Each handle arm is hollow and made in two halves; this is the outer one. Datum: the pivot axis at the robot's mid-plane, x outward, z up the arm.

- Inner half: the seam runs through (x, z) = (178.5, 0), (177.8, 40), (176.5, 80), (174.5, 115), (170, 143), (163.5, 165) and (157.5, 183). Half widths there grow from 14 mm at the pivot to 25 near the top. It has 2.5 mm screw holes at z = 33, 81 and 130, in bosses that end at x = 176.3, 175.2 and 171.4.
- Pivot: a 12 mm bush passes both halves; the inner half's bore starts at x = 173.5. Its flange, 15.4 mm across, spans x = 180.3 to 182.5, and a rubber washer pushes the arm out against it.
- Room: x up to 200.

Each arm lifts 60 N and swings through 190 degrees. Sun, chlorine and wet hands. 40,000 a year.

The seam's screws come from the inner side, so they don't show from outside, and 5 mm bosses here take them, with pilots for 2.2 mm tapping screws.

It is moulded in ASA for the sun, with 2 mm walls, which thin to 1.4 mm on the outer face where the arm bends in, near z = 155. The outside bulges to x = 183 near the pivot and curves in toward the grip. Joined to the inner half, it closes the arm into an oval tube, much stiffer than an open channel.

At the pivot a 19 mm boss has a 12.3 mm bore for the bush. A 15.8 mm recess takes the flange, which ends 0.5 mm below the surface, and 0.2 mm at its lower edge, so nothing catches a hand. The recess's floor bears the washer's push. The 60 N spreads over the bore in both halves, 6.8 mm long in all: 60 / (12 x 6.8) = 0.7 MPa. The shell opens toward the seam all the way, so the mould needs no slides.

The model, in CadQuery:

```python
"""Arm outer."""

import math
import cadquery as cq

THIN = 2.0
DRAFT, DEEP_DRAFT = math.tan(math.radians(1)), math.tan(math.radians(0.7))
GAP = 0.3  # in moulded running fits
PILOT = {2.2: 1.75, 2.9: 2.3, 3.5: 2.8}  # for tapping screws
ARM = [(176.5, -14, 180.5, -14, 3, 3), (175, -12.4, 182, -12.4, 7, 3.5), (174.3, -7.5, 182.7, -7.5, 12, 4), (174, 0, 183, 0, 14, 4), (172.5, 40, 183, 40, 15.5, 4), (170.5, 80, 182.5, 80, 17.5, 3.4),
       (167.5, 112, 181.5, 118, 20, 3), (163, 132, 178.5, 154, 23.5, 2.6), (157, 141.5, 170.5, 179, 25.4, 2.2), (152.5, 144.3, 159, 191, 25, 2), (149.8, 145, 149.8, 194, 24.5, 2)]
ARM_SEAM = [(178.5, -20), (178.5, 0), (177.8, 40), (176.5, 80), (174.5, 115), (170, 143), (163.5, 165), (157.5, 183), (153.5, 194), (151, 200)]
ARM_SCREWS = [(33, 174.9, 4.8), (81, 173.8, 4.8), (130, 170, 7.4)]  # z, x of the head's seat, width of its well
PIVOT_D = 12
PIVOT_FLANGE_X = 180.3
Y = cq.Vector(0, 1, 0)


def turned(profile, z=0):
    """A profile of (radius, x) revolved about the line along x at height z."""
    return (
        cq.Workplane("XZ", origin=(0, 0, z))
        .polyline([(x, r) for r, x in profile])
        .close()
        .revolve(360, (0, 0, 0), (1, 0, 0))
    )


def rod(d, start, end, z=0, draft=0.0):
    """A round pin or hole, d across at its end and wider toward its start."""
    return turned([(0, start), (d / 2 + draft * abs(end - start), start), (d / 2, end), (0, end)], z)


def boss(d, start, end, z=0):
    return rod(d, start, end, z, DEEP_DRAFT)


def pilot(screw, mouth, floor, z=0):
    """The cored hole of a tapping screw, with a lead-in."""
    r, step = PILOT[screw] / 2, math.copysign(0.6, floor - mouth)
    return turned([(0, mouth), (screw / 2, mouth), (r, mouth + step), (r - abs(floor - mouth) * 0.009, floor), (0, floor)], z)


def polar(radius, degrees):
    return radius * math.cos(math.radians(degrees)), radius * math.sin(math.radians(degrees))


def running(steps):
    """The distance run at the start and after each step."""
    run = [0]
    for step in steps:
        run.append(run[-1] + step)
    return run


def passed(run, s):
    """How many of the distances in run lie at or before s."""
    return sum(1 for u in run if u <= s)


def blend(rows, count, measured):
    """Rows at even steps on curves that never overshoot; the first columns, as many as measured, give the step."""
    steps = [math.dist(a[:measured], b[:measured]) for a, b in zip(rows, rows[1:])]
    rates = [[(v - u) / h for u, v in zip(a, b)] for a, b, h in zip(rows, rows[1:], steps)]
    slopes = [rates[0], *([2 * p * q / (p + q) if p * q > 0 else 0 for p, q in zip(a, b)] for a, b in zip(rates, rates[1:])), rates[-1]]
    run, out = running(steps), []
    for i in range(count):
        s = run[-1] * i / (count - 1)
        k = min(passed(run, s), len(steps)) - 1
        t, h = (s - run[k]) / steps[k], steps[k]
        out.append([(1 + 2 * t) * (1 - t) ** 2 * a + t * (1 - t) ** 2 * h * p + t * t * (3 - 2 * t) * b + t * t * (t - 1) * h * q
                    for a, b, p, q in zip(rows[k], rows[k + 1], slopes[k], slopes[k + 1])])
    return out


def bow(centre, across, up, fullness, count=10):
    """Half of a full oval, from centre + across over centre + up to centre - across; its flanks lean in by the draft."""
    width, height = across.Length, up.Length
    lean = min(1.5 * DRAFT * height / width, 0.3)
    fine = []
    for k in range(241):
        c, s = polar(1, k * 0.75)
        rise = s ** (2 / fullness) if 0 < k < 240 else 0
        fine.append(complex((1 - lean * rise) * math.copysign(abs(c) ** (2 / fullness), c) * width, rise * height))
    run = running(abs(b - a) for a, b in zip(fine, fine[1:]))
    points = [fine[0]]
    for k in range(1, count):
        s = run[-1] * k / count
        i = passed(run, s) - 1
        points.append(fine[i] + (fine[i + 1] - fine[i]) * ((s - run[i]) / (run[i + 1] - run[i])))
    points.append(fine[-1])
    ways = [(up * way - across * lean).normalized() * (run[-1] / count) for way in (1, -1)]
    return cq.Edge.makeSpline(
        [centre + across * (p.real / width) + up * (p.imag / height) for p in points],
        tangents=ways,
        parameters=list(range(count + 1)),
        scale=False,
    )


def arm_body(inset=0.0):
    """The right arm, or the room in it."""
    rows = [list(row) for row in (ARM[2 if inset > 1.5 else 1 if inset else 0:])]
    rows[-1][0] = rows[-1][2] = rows[-1][0] + inset
    rows[-2][0] += inset * 0.7
    sections = []
    for x0, z0, x1, z1, half, fullness in blend([(*row[:4], row[4] * 2, row[5]) for row in rows], 44, 5):
        inner, outer = cq.Vector(x0, 0, z0), cq.Vector(x1, 0, z1)
        centre, up = (inner + outer) * 0.5, (outer - inner) * 0.5
        up = up - up.normalized() * inset
        across = Y * (half / 2 - inset)
        sections.append(cq.Wire.assembleEdges([bow(centre, up, across, fullness), bow(centre, up * -1, across * -1, fullness)]))
    return cq.Workplane(obj=cq.Solid.makeLoft(sections))


def arm_inside(shift=0.0):
    """All that lies on the inner side of the arm's seam."""
    return (
        cq.Workplane("XZ")
        .spline([(x + shift, z) for x, z in ARM_SEAM])
        .lineTo(ARM_SEAM[-1][0] + shift, 260)
        .lineTo(60, 260)
        .lineTo(60, -80)
        .lineTo(ARM_SEAM[0][0] + shift, -80)
        .close()
        .extrude(80, both=True)
    )


def make_arm_outer():
    arm = arm_body().cut(arm_body(THIN)).cut(arm_inside(0.05))
    room = arm_body(1)
    for z, seat, _ in ARM_SCREWS:
        arm = arm.union(boss(5, 190, seat + 1.4, z).intersect(room))
    arm = arm.union(rod(19, ARM_SEAM[0][0], 190).intersect(room))
    for z, seat, _ in ARM_SCREWS:
        arm = arm.cut(pilot(2.2, seat + 1.4, seat + 7, z))
    return arm.cut(rod(PIVOT_D + GAP, 170, 185).union(rod(15.8, PIVOT_FLANGE_X, 190)))


result = make_arm_outer()
```
